Inside a relay's coil, this part carries the flux and presents a pole to a hinged armature. Heights are from the top of the steel plate it stands on: the coil former has a 6.2 mm bore and is 16.05 mm high when clamped, and the pole face must lie at 17.55 mm. Below, the plate is 1.9 mm thick with a 0.61 mm brass strip under it, both with 4.1 mm holes, and all of these have to be held together. At the lowest supply the coil gives 250 ampere-turns cold and fewer when hot, the open gap is 0.69 mm at the pole's centre, and the armature needs at least 1.6 N there. We need 200,000 a year and cannot anneal.

The shape is a rivet, so it is cold headed from soft C10C steel and nickel plated. The shank is 6 mm across, which leaves 0.1 mm a side in the former.

Pull grows with pole area. In an ideal 0.69 mm gap, 250 ampere-turns give 0.46 T, so a bare 6 mm end would pull about 2.3 N before leakage, too close to the 1.6 N needed. A 10 mm head pulls about 6.5 N and puts roughly 1.3 T in the shank, which low-carbon steel can carry. The head is 1.5 mm thick, which brings its face to 17.55 mm, and its underside clamps the former.

The 4 mm tail passes through plate and strip, 2.51 mm together. It is then upset to 5.6 mm across and 0.8 mm high, so one riveting stroke holds all four pieces. The shoulder above the tail seats on the plate and sets the pole's height.

The model, in CadQuery:

```python
"""Core."""

import cadquery as cq

YOKE_T = 1.9
YOKE_Z = 3.4
HINGE_Z = 23
CORE_D, POLE_D, POLE_H = 6, 10, 1.5
CORE_TAIL_D = 4
CORE_SET_D = 5.6
CORE_SET_H = 0.8
FOOT_TOP = YOKE_Z + YOKE_T
RESIDUAL = 0.15
ANCHOR_T = 0.61
CORE_L = HINGE_Z - RESIDUAL - POLE_H - FOOT_TOP

grip = YOKE_T + ANCHOR_T
core = (
    cq.Workplane("XY", origin=(0, 0, -grip - CORE_SET_H))
    .circle(CORE_SET_D / 2)
    .extrude(CORE_SET_H)
    .faces(">Z")
    .workplane()
    .circle(CORE_TAIL_D / 2)
    .extrude(grip)
    .faces(">Z")
    .workplane()
    .circle(CORE_D / 2)
    .extrude(CORE_L)
    .faces(">Z")
    .workplane()
    .circle(POLE_D / 2)
    .extrude(POLE_H)
    .faces(">Z")
    .edges()
    .fillet(0.3)
)

result = core
```
